Please design the air passage between a lamp-cooling fan and the grille in a spectrophotometer's outer cover. Most of the air should come straight from the grille, but about a quarter must be drawn from inside the case, because that share cools the power supplies.

The datum is the fan's outer face and its axis. The fan is 80 mm square with a 76 mm opening. Its four holes, 71.5 mm apart in a square, take M4 screws from the grille side, with heads 7 mm across. The cover's inner face is 29.4 mm away on the axis and leans toward the fan by 0.5 degrees as it rises. The grille has ten upright slots, 76 x 4 mm at 8 mm pitch, centred on the axis.

The cover is lowered into place last, from above, and must not catch. Air enters at 10 to 35 °C; there is no load beyond the part's own weight. Yearly need: 300.

The length decides how the air is shared. At 26 mm the duct stops 3.4 mm short of the cover on the axis. That gap, along an inner edge of about 315 mm, opens 1,070 mm² beside some 3,000 mm² of slots, or 26% of the total. A duct that touched the cover would starve the supplies and catch the cover on its way down.

Inside it is 80 mm square, so it surrounds the 76 mm field of slots and clears the screw heads, which reach 39.25 mm from the centre line. A 3 mm floor with a 76 mm hole lies on the fan. Four 4.5 mm holes let the fan's own screws hold both.

I cast it in black polyurethane, since 300 a year would hardly repay an injection mould. The walls are 3 mm, and every opening faces along the axis, so the mould needs no slides.

The part in CadQuery (millimetres):

```python
"""Fan duct. Ends 3.4 short of the cover on the axis: about a quarter of the air comes through that gap, from inside the case."""

import cadquery as cq

BOTH = (-1, 1)


def grid(dx, dy):
    return [(i * dx / 2, j * dy / 2) for i in BOTH for j in BOTH]


DUCT_L = 26
DUCT_T = 3
FAN_SCREWS = grid(71.5, 71.5)

pocket = (
    cq.Workplane("XY", origin=(0, 0, DUCT_T))
    .rect(80, 80)
    .extrude(DUCT_L)
    .edges("|Z")
    .fillet(3)
)

duct = (
    cq.Workplane("XY")
    .rect(80 + 2 * DUCT_T, 80 + 2 * DUCT_T)
    .extrude(DUCT_L)
    .edges("|Z")
    .fillet(3 + DUCT_T)
    .cut(pocket)
)

openings = (
    cq.Workplane("XY")
    .circle(76 / 2)
    .pushPoints(FAN_SCREWS)
    .circle(4.5 / 2)
    .extrude(DUCT_T)
)

result = duct.cut(openings)
```
